One flat body panel a year is needed for a cardboard dog robot used indoors. It is the visible chest and hides the frame glued behind it, except for the servo mounts. Heights are above the desk, widths from the centre line. The frame's outer corners lie at 68 mm, at heights of 100 and 178 mm, and its 60 × 58 mm window with 6 mm corners is centred at 138 mm; the panel must be placed on that window without a jig. Two shoulder servos pass through the panel's plane, with axes at 64 mm and 200 mm up and bodies 12.2 mm wide, sloping at 45 degrees up towards the neck. The panel's top ends in a right-angled corner at 253 mm, which fits a notch in the head's frame and is covered by the head. Legs 25 mm wide are glued behind at 48.5 mm, with tops at 115 mm.

A square standing on its corner satisfies the neck and both shoulders at once: its top is the right-angled corner asked for, and its upper edges run parallel to the servos.

Its half diagonal has a narrow range. Centred at 138 mm, it must exceed 108 mm to cover the frame's upper corners (68 + 40) and stay below 117 mm to clear the servo bodies. The corner at 253 mm sets it at 115 mm, a diagonal of 230 mm. That leaves 1.7 mm between edge and servo.

The panel is laser-cut from 2 mm card and painted on the front. On its bare back the laser scores a rounded rectangle, 60 × 58 mm, 0.15 mm wide and 0.3 mm deep. The frame's window is laid on this line, which places the panel both ways and square. The corners are rounded to 1 mm for the hands that touch them.

CAD program (CadQuery, mm):

```python
"""Torso. The origin is the middle of the bare back, 138 mm above the desk; y points up and z to the painted front."""

import cadquery as cq

BOARD = 2  # painted card of the figure and its frames
TIP_R = 1  # blunts the corners that a hand meets
SCORE, SCORE_DEPTH = 0.15, 0.3  # line engraved in a bare back, on which the next piece is laid
DIAGONAL = 230  # torso is a square that stands on a corner; the head is as wide, with a square chin and a flat top
FRAME_WINDOW = (60, 58)
WINDOW_R = 6

torso = cq.Workplane("XY").polygon(4, DIAGONAL).extrude(BOARD).edges("|Z").fillet(TIP_R)

# scored line that meets the edge of the frame's window
window = cq.Workplane("XY").rect(*FRAME_WINDOW).extrude(SCORE_DEPTH).edges("|Z").fillet(WINDOW_R)
inside = (
    cq.Workplane("XY")
    .rect(*[size - 2 * SCORE for size in FRAME_WINDOW])
    .extrude(SCORE_DEPTH)
    .edges("|Z")
    .fillet(WINDOW_R - SCORE)
)
torso = torso.cut(window.cut(inside))

result = torso
```
